This plate closes the underside of a pneumatic tong and carries half the load of its two jaw pivots.

- Datum: the block's front step and the centreline, on the plate's inner face. The outer face is flush with the block, 6.5 mm away.
- Block: four M5 screws at X 6 and 19, Y ±19.5; two 4 mm dowels at X 12.5, Y ±20.5, standing 2.5 mm proud.
- Pivot pins at X 90, Y ±10: ends 7.98 mm across and 2.3 long, each held by an M5 countersunk screw. Load here 1.5 kN each, sideways, and up to 3 kN if only one jaw meets work.
- A sliding wedge has a foot 9.9 mm wide that stands 2.43 mm into the plate. It travels between X 0.5 and 56.6 and pushes sideways with up to 0.8 kN.
- The cylinder's cover presses forward on the rear edge with up to 210 N.
- Jaw blocks thicker than the lever room swing back to X 100.4.
- 300 a year; total tong mass is tight.

Mass decides for aluminium: 7075-T6, milled from flat bar and hard anodised, because the wedge slides in it.

The plate ends at X 98, which leaves the swinging jaw blocks 2.4 mm. Its rear edge stands 0.1 mm off the block's step, so the dowels place it and not the step.

The guide groove is 10 mm wide and 2.5 deep. That gives the foot 0.1 mm of side play and leaves 4 mm of plate below it.

Pivot seats are 8 mm across and 2.5 deep, a little deeper than the pin ends, so the pins' shoulders bear on the plate. The seats take the side load and keep it off the screws. A 0.5 mm chamfer clears the fillet of the pin.

Dowel holes are blind and 0.02 mm over size, a slip fit, so the plate lifts off for service. All screw heads are countersunk to keep the mounting side flat, those at the pivots 0.5 mm deeper.

The model, in CadQuery:

```python
"""Lower plate. Origin at the block's step, on the inner face; +Z points to the outer face, which is down in the tong. The rear edges of both plates keep the cylinder cover in."""

from math import radians, tan
import cadquery as cq

CLEAR = {4: 4.5, 5: 5.5}
POINT = 140
LEAD = 0.3
BLOCK_L = 42
WIDTH = 50
PLATE_L = 98
PLATE_T = 6.5
BORE_FLOOR = 3.5
SCREW_X, SCREW_PITCH, SCREW_SPAN = 54.5, 13, 39
SEAM = 0.1  # behind the plates: the dowels place them, not the block's step
PLATE_EDGE = 0.15
SINK_D, PIVOT_SUNK = 10.4, 0.5  # for DIN 7991 M5; the pivot screws lie a little deeper
ARM_DOWEL_D = 4
ARM_DOWEL_SPAN = 41
PLATE_DOWEL_BORE, PLATE_DOWEL_H = ARM_DOWEL_D + 0.02, 3.6  # a slip fit
GUIDE_W, GUIDE_H = 10, 2.5  # the groove in which the wedge's foot slides
PIVOT_X, PIVOT_Y = 132, 10
SEAT_D, SEAT_H = 8, 2.5
SPIGOT_R = 0.5
STROKE = 24  # until the jaws touch; the rest of the bore takes up play, bending, tolerances and wear
PISTON_L = 7
SOCKET_FLOOR = 3.2
COVER_L = 5.5
ROD_L = 35.8
WEDGE_L = 30
PISTON_X = BORE_FLOOR + STROKE
COVER_X = BLOCK_L - COVER_L
WEDGE_X = PISTON_X + SOCKET_FLOOR + ROD_L
RESERVE = COVER_X - PISTON_X - PISTON_L
GUIDE_END = WEDGE_X + WEDGE_L + RESERVE + 1


def grid(x, y, pitch_x, pitch_y):
    return [(x + i * pitch_x / 2, y + j * pitch_y / 2) for i, j in ((-1, -1), (1, -1), (1, 1), (-1, 1))]


def point_h(d, angle):
    return d / 2 / tan(radians(angle / 2))


ARM_SCREWS = grid(SCREW_X - BLOCK_L, 0, SCREW_PITCH, SCREW_SPAN)
ARM_DOWELS = [(SCREW_X - BLOCK_L, side * ARM_DOWEL_SPAN / 2) for side in (-1, 1)]
PIVOTS = [(PIVOT_X - BLOCK_L, side * PIVOT_Y) for side in (-1, 1)]


def drilling(d, depth, lead=LEAD, point=POINT):
    """The room of a blind hole above z = 0, with its drill point and chamfered mouth."""
    return (
        cq.Workplane("XZ")
        .polyline([(0, 0), (d / 2 + lead, 0), (d / 2, lead), (d / 2, depth), (0, depth + point_h(d, point))])
        .close()
        .revolve(360, (0, 0), (0, 1))
    )


plate = (
    cq.Workplane("XY")
    .box(PLATE_L - SEAM, WIDTH, PLATE_T, centered=(False, True, False))
    .translate((SEAM, 0, 0))
    .edges("|X or (>X and |Y)")
    .chamfer(PLATE_EDGE)
)

# Screws
plate = (
    plate.faces(">Z")
    .workplane(origin=(0, 0, 0))
    .pushPoints(ARM_SCREWS)
    .cskHole(CLEAR[5], SINK_D, 90)
    .faces(">Z")
    .workplane(origin=(0, 0, 0))
    .pushPoints(PIVOTS)
    .hole(SINK_D, PIVOT_SUNK)
    .faces(">Z")
    .workplane(offset=-PIVOT_SUNK, origin=(0, 0, 0))
    .pushPoints(PIVOTS)
    .cskHole(CLEAR[5], SINK_D, 90)
)

# Seats of the pivots
plate = (
    plate.faces("<Z")
    .workplane(origin=(0, 0, 0))
    .pushPoints(PIVOTS)
    .hole(SEAT_D, SEAT_H)
    .faces("<Z")
    .edges("%CIRCLE")
    .edges(cq.selectors.RadiusNthSelector(-1))
    .chamfer(SPIGOT_R)
)

# Dowels
for x, y in ARM_DOWELS:
    plate = plate.cut(drilling(PLATE_DOWEL_BORE, PLATE_DOWEL_H).translate((x, y, 0)))

# Guide of the wedge
guide_l = GUIDE_END - BLOCK_L
guide = cq.Workplane("XY").center(guide_l / 2, 0).slot2D(guide_l + GUIDE_W, GUIDE_W).extrude(GUIDE_H)
plate = (
    plate.cut(guide)
    .faces("<Z")
    .edges(cq.selectors.BoxSelector((1, -GUIDE_W, -1), (guide_l + GUIDE_W, GUIDE_W, 1)))
    .chamfer(LEAD)
)

result = plate
```
